The pad clamps 1.5 mm strip on a stamping die and guides the punches' points through it. 20 a year. Datum: die centre and die face, x along the strip, mm.

- It hangs under a 250 x 305 plate, which stops 21 above the die. Without strip, the pad must then stand 1.45 off the die.
- That plate has M8 threads at (±112,±20), and 8 m6 dowels at (±98,0) reaching 18 down.
- Punches: ø30 at (−55,0); ø9 at (−55,±35); pilots ø8.9 at (0,±35); at (55,0) an oval with R25.88 sides and R12.88 ends centred at y ±35. Each needs 0.03 a side.
- Strip guides, 15 high, leave y ±48.25 free from x −125 to 15.
- Lifters push up at (−100,±36) and (100,±49.5).
- Springs press with 24 kN, up to 100 strokes a minute, oiled.

Thickness follows from the stop: 21 − 1.45 = 19.55 mm. The outline follows the guides. Up to x 20 the pad is 94 mm wide, which clears their lips by 1.25 mm a side. The oval window is 95.8 mm long and would break out of that width, so beyond x 30, past the guides' ends, the pad widens to 124 mm. This also covers the exit lifters. The inner corners of the step have 10 mm radii against quench cracks.

Punches slide in the windows at every stroke with 0.03 mm a side, so the pad is D2, hardened. It is milled and drilled, then ground; the oval window is wire-cut and the round ones jig-ground to position.

Four M8 screws enter from below. Their counterbores are 14 mm deep, which keeps the heads 6 mm above the clamping face. The dowel holes are 0.02 mm over size, so the pad comes off its dowels, whose ends stay 1.55 mm short of the face.

The model, in FreeCAD:

```python
"""Stripper pad. Reaches down between the strip guides, clamps the strip and steadies the punches' points.

z = 0 is its clamping face, 1.45 above the die face; x and y run from the die centre.
"""

import math
import FreeCAD as App
import Part
from FreeCAD import Vector


def four(x, y):
    return [(-x, -y), (x, -y), (x, y), (-x, y)]


def two(x, y):
    return [(x, -y), (x, y)]


CLEAR = {8: 9, 10: 11, 12: 13.5}
CBORE = {8: 15, 10: 18, 12: 20}
CBORE_DEPTH = 14
EDGE, ROOT_R = 1, 1  # radius on the pad's outer corners; radius at the counterbores' floors
SHEET = 1.5
CLEARANCE = 0.08 * SHEET  # a side
FLANGE_R, FLANGE_END_R, FLANGE_BORE, FLANGE_HOLE, FLANGE_HOLE_Y = 26, 13, 30, 9, 35
FLANK = math.asin((FLANGE_R - FLANGE_END_R) / FLANGE_HOLE_Y)
FEED = 55
BORE_PLACE = [(-FEED, 0)]  # station 1, piercing
PIERCE_PLACES = two(-FEED, FLANGE_HOLE_Y)
PILOT_PLACES = two(0, FLANGE_HOLE_Y)  # station 2, piloting
BLANK_X = FEED  # station 3, blanking
DIE_GAP = 21
PLATE_W = 250
SMALL_DOWEL_D = 8
PUSH_FIT = 0.02
PILOT_D = FLANGE_HOLE - 0.1
PAD_PLAY = 0.03
PINCH = 0.05
PAD_GAP = SHEET - PINCH
PAD_T = DIE_GAP - PAD_GAP
PAD_NARROW, PAD_WIDE, PAD_STEP_X, PAD_FILLET = 94, 124, 30, 10
PAD_SCREWS = four(112, 20)
PAD_DOWELS = [(-98, 0), (98, 0)]


def holes(places, d):
    return [Part.makeCylinder(d / 2, PAD_T, Vector(x, y, 0)) for x, y in places]


def recesses(places, d, depth):
    """Holes with a radius at the floor, for pieces that are quenched."""
    room = Part.makeCylinder(d / 2, depth)
    floor = [e for e in room.Edges if e.BoundBox.ZMin > depth / 2]
    room = room.makeFillet(ROOT_R, floor)
    return [room.translated(Vector(x, y, 0)) for x, y in places]


def counterbored(places, m, depth=CBORE_DEPTH):
    return holes(places, CLEAR[m]) + recesses(places, CBORE[m], depth)


def flange_corners(offset, x=BLANK_X):
    """The flange's outline, grown by offset, as a rhombus of (x, y, corner radius)."""
    r, end = FLANGE_R + offset, FLANGE_END_R + offset
    a, b = r / math.cos(FLANK), r / math.sin(FLANK)
    return [(x + a, 0, r), (x, b, end), (x - a, 0, r), (x, -b, end)]


def prism(corners, height):
    """Extrudes an outline of (x, y, corner radius) up from z = 0."""
    points = [Vector(x, y, 0) for x, y, r in corners]
    arcs = []
    for i, (x, y, r) in enumerate(corners):
        p = points[i]
        u = (points[i - 1] - p).normalize()
        v = (points(i + 1) if callable(points) else points[(i + 1) % len(points)]) - p
        v.normalize()
        half = u.getAngle(v) / 2
        reach = r / math.tan(half)
        middle = p + (u + v).normalize() * (r / math.sin(half) - r)
        arcs.append((p + u * reach, middle, p + v * reach))
    edges = []
    for i, (start, middle, end) in enumerate(arcs):
        edges.append(Part.Arc(start, middle, end).toShape())
        edges.append(Part.LineSegment(end, arcs[(i + 1) % len(arcs)][0]).toShape())
    return Part.Face(Part.Wire(edges)).extrude(Vector(0, 0, height))


PAD = [(-PLATE_W / 2, -PAD_NARROW / 2, EDGE), (PAD_STEP_X, -PAD_NARROW / 2, PAD_FILLET), (PAD_STEP_X, -PAD_WIDE / 2, EDGE),
       (PLATE_W / 2, -PAD_WIDE / 2, EDGE)]
PAD += [(x, -y, r) for x, y, r in reversed(PAD)]

pad = prism(PAD, PAD_T)
tools = [prism(flange_corners(PAD_PLAY - CLEARANCE), PAD_T)]
tools += holes(BORE_PLACE, FLANGE_BORE + 2 * PAD_PLAY)
tools += holes(PIERCE_PLACES, FLANGE_HOLE + 2 * PAD_PLAY)
tools += holes(PILOT_PLACES, PILOT_D + 2 * PAD_PLAY)
tools += holes(PAD_DOWELS, SMALL_DOWEL_D + PUSH_FIT)
tools += counterbored(PAD_SCREWS, 8)
for tool in tools:
    pad = pad.cut(tool)

result = pad
Part.show(result)
```
